An 11-tooth pinion, 800 a year, drives a rotary table at up to 2,000 rpm with 3.8 N m at peak. Let z = 0 be its free end. Its wheel has 110 left-handed teeth of normal module 1, pressure angle 20 degrees, helix 17.7 degrees and shift -0.4; the wheel stands at 63.5 mm centres and spans z = 0.5 to 8.5. Behind the teeth, from z = 9, a steel hub offers a 9.5 mm bore 19 mm deep, which then widens. The hub is free of bearings between z = 22.5 and 29.5, where it is 20 mm thick. There is no bearing at the free end, and the teeth are slid into the wheel by that end. The tooth force reaches 700 N at peak, in grease.

With so few teeth the flanks would be undercut, so the profile is shifted by +0.4. The tips are then cut back 0.15 mm, to 14.05 mm, which keeps a tough core in them after carburising.

Teeth and shank are one piece of 16MnCr5, turned and hobbed, with shank and flanks ground after hardening. The shank is 9.525 mm, below the 9.85 mm root circle, so hob and grinding wheel run out freely past the teeth. It presses into the hub with 0.025 mm of interference. A 3 mm spring pin crosses both at z = 25.5, away from the bearings.

The teeth are 9 mm wide and cover the wheel by 0.5 mm at each end. A bevel on the free end helps them into mesh. At the 9.1 mm neck, 700 N x 5.8 mm gives about 55 MPa of bending; the helix's thrust brings it to about 63 MPa.

The model, in build123d:

```python
"""Pinion shaft."""

from math import acos, cos, degrees, hypot, pi, radians, sin, tan
from build123d import *

EDGE = 0.3  # broken edges
UNDERCUT_W, UNDERCUT_DEPTH = 1.3, 0.2  # run-out for the grinding wheel at a shoulder
CENTRES = 63.5
MODULE, PRESSURE_ANGLE = 1, 20
PINION_TEETH, GEAR_TEETH = 11, 110
RATIO = GEAR_TEETH / PINION_TEETH
HELIX = degrees(acos(MODULE * (PINION_TEETH + GEAR_TEETH) / 2 / CENTRES))  # pinion right-handed, gear left-handed
SHIFT = 0.4  # plus on the pinion, minus on the gear
BACKLASH = 0.008  # off each wheel's teeth: 1 arcmin at the table, which just closes at -10 C
TIP_CUT = 0.15  # off the pinion's tips, so that they keep a tough core
PINION_PITCH_D = 2 * CENTRES / (RATIO + 1)
PINION_TIP_D = PINION_PITCH_D + 2 * MODULE * (1 + SHIFT) - 2 * TIP_CUT
PINION_W, PINION_CHAMFER = 9, 0.6
SHANK_BORE, SHANK_PRESS, SHANK_L, SHANK_LEAD = 9.5, 0.025, 20, 1
SHANK_D, SHAFT_L = SHANK_BORE + SHANK_PRESS, PINION_W + SHANK_L
CROSS_PIN_D = 3
CROSS_PIN_AT = 16.5
DOWN = (Align.CENTER, Align.CENTER, Align.MAX)


def polar(radius, angle):
    return radius * cos(radians(angle)), radius * sin(radians(angle))


def radial(angle, radius, z):
    """A place on a round wall, looking outward."""
    return Rot(0, 0, angle) * Pos(radius, 0, z) * Rot(0, 90, 0)


def hole(diameter, depth, mouth=0):
    Cylinder(diameter / 2, depth, align=DOWN, mode=Mode.SUBTRACT)
    if mouth:
        Cone(diameter / 2, diameter / 2 + mouth, mouth, align=DOWN, mode=Mode.SUBTRACT)


def section(points):
    """A section in the XZ plane through (radius, z) points."""
    with BuildSketch(Plane.XZ) as half:
        Polygon(*points, align=None)
    return half.sketch


def helical_teeth(teeth, shift, tip_d, width, hand):
    """A wheel with involute teeth from z = 0 up; one tooth starts on +X."""
    helix, normal = radians(HELIX), radians(PRESSURE_ANGLE)
    pitch_r = MODULE * teeth / cos(helix) / 2
    base_r = pitch_r / hypot(1, tan(normal) / cos(helix))
    tip_r, root_r = tip_d / 2, pitch_r - MODULE * (1.25 - shift)
    thickness = (MODULE * (pi / 2 + 2 * shift * tan(normal)) - BACKLASH) / cos(helix)

    def involute(r):
        return tan(acos(base_r / r)) - acos(base_r / r)

    def half_tooth(r):
        return degrees(thickness / 2 / pitch_r + involute(pitch_r) - involute(r))

    foot_r = max(base_r, root_r + 0.25 * MODULE)
    radii = [foot_r + (tip_r - foot_r) * (k / 5) ** 1.5 for k in range(6)]
    step = 360 / teeth
    with BuildLine() as tooth:
        Spline([polar(r, -half_tooth(r)) for r in radii])
        ThreePointArc(polar(tip_r, -half_tooth(tip_r)), (tip_r, 0), polar(tip_r, half_tooth(tip_r)))
        Spline([polar(r, half_tooth(r)) for r in reversed(radii)])
        ThreePointArc(polar(foot_r, half_tooth(foot_r)), polar(root_r, step / 2), polar(foot_r, step - half_tooth(foot_r)))
    outline = Face(Wire([edge.rotate(Axis.Z, k * step) for k in range(teeth) for edge in tooth.edges()]))
    return Solid.extrude_linear_with_rotation(outline, (0, 0, 0), (0, 0, width), hand * degrees(width * tan(helix) / pitch_r))


tip, neck, end = PINION_TIP_D / 2, SHANK_BORE / 2 - UNDERCUT_DEPTH, SHANK_D / 2 - EDGE
with BuildPart() as shaft:
    add(helical_teeth(PINION_TEETH, SHIFT, PINION_TIP_D, PINION_W, 1))
    revolve(section([(tip - 2 * PINION_CHAMFER, -PINION_CHAMFER), (tip + PINION_CHAMFER, -PINION_CHAMFER), (tip + PINION_CHAMFER, 2 * PINION_CHAMFER)]), Axis.Z,
            mode=Mode.SUBTRACT)  # the teeth slide into mesh by this end
    revolve(section([(0, PINION_W), (neck, PINION_W), (neck, PINION_W + UNDERCUT_W), (SHANK_D / 2, PINION_W + UNDERCUT_W), (SHANK_D / 2, SHAFT_L - SHANK_LEAD),
                     (end, SHAFT_L), (0, SHAFT_L)]), Axis.Z)
    with Locations(radial(0, SHANK_D, PINION_W + CROSS_PIN_AT)):
        hole(CROSS_PIN_D, 2 * SHANK_D)

result = shaft.part
```
